A spray arm hangs under a cross rail of a field robot and folds up for travel. Design its bracket for the far side.

Datum: the pivot axis at the arm's middle; x forward, y outboard, z up. The rail's underside is at z = 29.6. It runs in y, with its slot at x = -35, and takes M6 nuts. The bracket must slide along it to suit the seed lines.

The arm is 25.4 mm square and ends 15 mm above the pivot. It turns on a 14 mm bush at its outboard face, from hanging to level rearward, and needs a stop at both ends. A hand knob with a 6 mm stud clamps it, 45 mm down the arm from the pivot.

A snag puts 50 N sideways on the arm's head, up to 416 mm below the pivot. Fertilizer mist. Two a year.

One bend does it: an upright plate beside the arm and a flange under the rail. I use 4 mm 5052-H32, which folds well at a 4 mm inside radius and resists the fertilizer.

The snag stresses the upright most at the pivot, where the hole and the slot's end leave 58 mm of width: 50 N × 416 mm = 20.8 N m, or 134 MPa. The alloy yields at about 193 MPa.

The upright has a 14.2 mm hole for the bush and a 90° slot, 6.4 mm wide, at 45 mm radius. The ends of the slot stop the knob's stud, so the arm needs no other stops. The rim is rounded to 62 mm, following the slot.

The flange reaches inboard over the arm. Two holes, 24 mm apart along the rail's slot, let it slide and keep it square. Its underside is 25.6 mm above the pivot; the arm's top corners sweep 19.7 mm, so they clear it.

CAD program (FreeCAD, mm):

```python
"""Far arm bracket. It slides along its cross rail to the seed line."""

import math
import FreeCAD as App
import Part
from FreeCAD import Vector

M6_CLEAR = 6.6
M6_CLOSE = 6.4
RAIL = 25.4
RAIL_TOP = 715
RAIL_LOW = RAIL_TOP - RAIL
CAMERA_X = 200
SPRAY_X = -140
PLATE_CORNER = 3
CAMERA_LEAD, ARM_Z, ARM_SWING = 305, 660, 90  # the nozzles follow the camera by this lead; the pivots' height
ARM_X = CAMERA_X - CAMERA_LEAD
KNOB_AT = 45
QUADRANT_R, QUADRANT_FRONT, ARM_FLANGE, ARM_FLANGE_SCREWS = 62, 17, 38, (4, 28)  # the flange and its screws lie inboard of the arm's middle
PIVOT_D, PIVOT_PLAY = 14, 0.2
BRACKET_T = 4


def folded(inner, low, top, end, thick, radius, half_width):
    """A bent sheet: an upright whose inner face is at y = inner, and a flange under the top."""
    outer = inner + thick
    points = [(outer, low), (outer, top), (end, top), (end, top - thick), (inner, top - thick), (inner, low)]
    points = [Vector(-half_width, y, z) for y, z in points]
    sheet = Part.Face(Part.makePolygon(points + points[:1])).extrude(Vector(2 * half_width, 0, 0))
    for y, z, r in ((outer, top, radius + thick), (inner, top - thick, radius)):
        bend = [e for e in sheet.Edges if e.CenterOfMass.isEqual(Vector(0, y, z), 1e-5)]
        sheet = sheet.makeFillet(r, bend)
    return sheet


def polar(radius, angle):
    """A point in the XZ plane, around the pivot."""
    a = math.radians(angle)
    return Vector(radius * math.cos(a), 0, radius * math.sin(a))


ARM_TOP = RAIL_LOW - ARM_Z


def quadrant(top, depth):
    """An arm bracket's side, up to that height. The ends of the knob's slot are the arm's stops."""
    outline = Part.makePolygon([
        Vector(0, 0, -QUADRANT_R),
        Vector(QUADRANT_FRONT, 0, -QUADRANT_R),
        Vector(QUADRANT_FRONT, 0, top),
        Vector(-QUADRANT_R, 0, top),
        Vector(-QUADRANT_R, 0, 0),
    ])
    arc = Part.Arc(Vector(-QUADRANT_R, 0, 0), polar(QUADRANT_R, 225), Vector(0, 0, -QUADRANT_R)).toShape()
    side = Part.Face(Part.Wire(outline.Edges + [arc])).extrude(Vector(0, 2 * depth, 0))
    side.translate(Vector(0, -depth, 0))
    corners = [e for e in side.Edges
               if abs(e.CenterOfMass.y) < 1e-5
               and (abs(e.CenterOfMass.x - QUADRANT_FRONT) < 1e-5 or abs(e.CenterOfMass.z - top) < 1e-5)]
    side = side.makeFillet(PLATE_CORNER, corners)

    pivot = Part.makeCylinder((PIVOT_D + PIVOT_PLAY) / 2, 2 * depth, Vector(0, -depth, 0), Vector(0, 1, 0))

    start, stop = 270 - ARM_SWING, 270
    middle = (start + stop) / 2
    r = M6_CLOSE / 2
    far, near = KNOB_AT + r, KNOB_AT - r
    slot = Part.Face(Part.Wire([
        Part.Arc(polar(far, start), polar(far, middle), polar(far, stop)).toShape(),
        Part.Arc(polar(far, stop), polar(KNOB_AT, stop) + polar(r, stop + 90), polar(near, stop)).toShape(),
        Part.Arc(polar(near, stop), polar(near, middle), polar(near, start)).toShape(),
        Part.Arc(polar(near, start), polar(KNOB_AT, start) + polar(r, start - 90), polar(far, start)).toShape(),
    ])).extrude(Vector(0, 2 * depth, 0))
    slot.translate(Vector(0, -depth, 0))
    return side.cut(pivot).cut(slot)


ARM_BRACKET_SCREWS = [(SPRAY_X - ARM_X, -y) for y in ARM_FLANGE_SCREWS]

# The sheet is oversize at its sides and foot; the quadrant trims it
bracket = folded(RAIL / 2, -QUADRANT_R - BRACKET_T, ARM_TOP, -ARM_FLANGE, BRACKET_T, BRACKET_T, 2 * QUADRANT_R)
bracket = bracket.common(quadrant(ARM_TOP + 2 * PLATE_CORNER, 2 * ARM_FLANGE)).removeSplitter()

flange_corners = [e for e in bracket.Edges
                  if abs(e.CenterOfMass.y + ARM_FLANGE) < 1e-5 and e.BoundBox.ZLength > BRACKET_T / 2]
bracket = bracket.makeFillet(PLATE_CORNER, flange_corners)

for x, y in ARM_BRACKET_SCREWS:
    bracket = bracket.cut(Part.makeCylinder(M6_CLEAR / 2, ARM_TOP + BRACKET_T, Vector(x, y, 0)))

result = bracket
Part.show(result)
```
